Belt changes at a robot's wrist should not disturb its bearings. So the lower flange of the wrist pulley is to be a separate, removable piece, which is your job.

Depths count from the lower end of the pulley's teeth. Below the teeth the pulley continues as a neck, 38 mm across, down to 4.3. The belt's back runs at 53.5 diameter; the link's wall stands at 55.5. The link's cover, which does not turn with the pulley, lies from 1.3 to 2.8 and has a 50 mm hole. Belt dust should find no straight way out through that hole, and nothing may stick out below the cover. In the pulley's end face are four M2 threads, 4.5 deep, on a 43.5 circle.

The belt only brushes the flange. Process vacuum, blade and wafer close by.

Two diameters do two jobs. The flange is 54 mm across, just over the belt's back and 0.75 mm from the wall. It is 0.8 mm thick, which leaves 0.5 to the cover. Since it is wider than the cover's 50 mm hole, dust would have to go round a corner to get out.

Screws would have no hold in 0.8 mm. So a boss, 49 mm across and 1.8 deep, stands down in the hole with 0.5 mm of clearance all round. Together that is 2.6 mm, enough to sink M2 countersunk heads, and it ends 0.2 inside the cover's outer face. Screws 6 long reach 3.4 into the pulley.

The bore is 38.1 mm, so the ring slides off along the neck. With steps this thin I want steel, and bare 304 suits the vacuum. It is turned from hollow bar, then drilled and countersunk.

The part in FreeCAD (millimetres):

```python
"""Wrist keeper. The wrist hub's lower flange. With it off, the belt slides along the teeth and the hub stays on its bearings.
z points up from the flange's underside, which lies 0.8 below the lower end of the teeth."""

import math
import FreeCAD as App
import Part
from FreeCAD import Vector

RING_EDGE = 0.2
CLEARANCE = {2: 2.4, 2.5: 2.9, 3: 3.4, 4: 4.5, 5: 5.5}
SUNK_HEAD = 2.24
SPACER_PLAY = 0.1
WRIST_D = 38
SECOND_STAGE = {"tip_teeth": 32, "timing": 5.8}
PULLEY_FLANGE_T = 0.8
WRIST_FLANGE_D = 54
WRIST_KEEPER_CIRCLE = 43.5
RIM_SEAT_H = 1.8
WRIST_KEEPER = {"outside": WRIST_FLANGE_D, "seat": 49, "bore": WRIST_D + SPACER_PLAY}


def polar(r, angle):
    return r * math.cos(math.radians(angle)), r * math.sin(math.radians(angle))


def circle(d, count, first=0):
    return [polar(d / 2, first + 360 * k / count) for k in range(count)]


WRIST_KEEPER_SCREWS = {"d": 2, "places": circle(WRIST_KEEPER_CIRCLE, count=4, first=SECOND_STAGE["timing"] + 180 / SECOND_STAGE["tip_teeth"])}  # each behind a tooth


def half_section(*corners):
    """The half section of a turned piece from its corners (diameter, z) or (diameter, z, chamfer)."""
    spots = [Vector(c[0] / 2, 0, c[1]) for c in corners]
    points = []
    for k, (corner, spot) in enumerate(zip(corners, spots)):
        neighbours = spots[k - 1], spots[(k + 1) % len(spots)]
        points += [spot + (n - spot).normalize() * corner[2] for n in neighbours] if len(corner) == 3 else [spot]
    return Part.Face(Part.makePolygon(points + [points[0]]))


def countersunk(part, z, screws, depth):
    """The part with screw holes that go up from z, their heads sunk in its underside."""
    d = screws["d"]
    for x, y in screws["places"]:
        base = Vector(x, y, z)
        part = part.cut(Part.makeCylinder(CLEARANCE[d] / 2, depth, base))
        part = part.cut(Part.makeCone(SUNK_HEAD * d / 2, d / 2, (SUNK_HEAD - 1) * d / 2, base))
    return part


def rim_section(size):
    """A pulley's loose flange, with its boss below z = 0."""
    outside, seat, bore = size["outside"], size["seat"], size["bore"]
    return half_section(
        (bore, -RIM_SEAT_H), (seat, -RIM_SEAT_H, RING_EDGE), (seat, 0), (outside, 0, RING_EDGE), (outside, PULLEY_FLANGE_T, RING_EDGE),
        (bore, PULLEY_FLANGE_T, RING_EDGE))


keeper = rim_section(WRIST_KEEPER).revolve(Vector(0, 0, 0), Vector(0, 0, 1), 360)
keeper = countersunk(keeper, -RIM_SEAT_H, WRIST_KEEPER_SCREWS, RIM_SEAT_H + PULLEY_FLANGE_T)

result = keeper
Part.show(result)
```
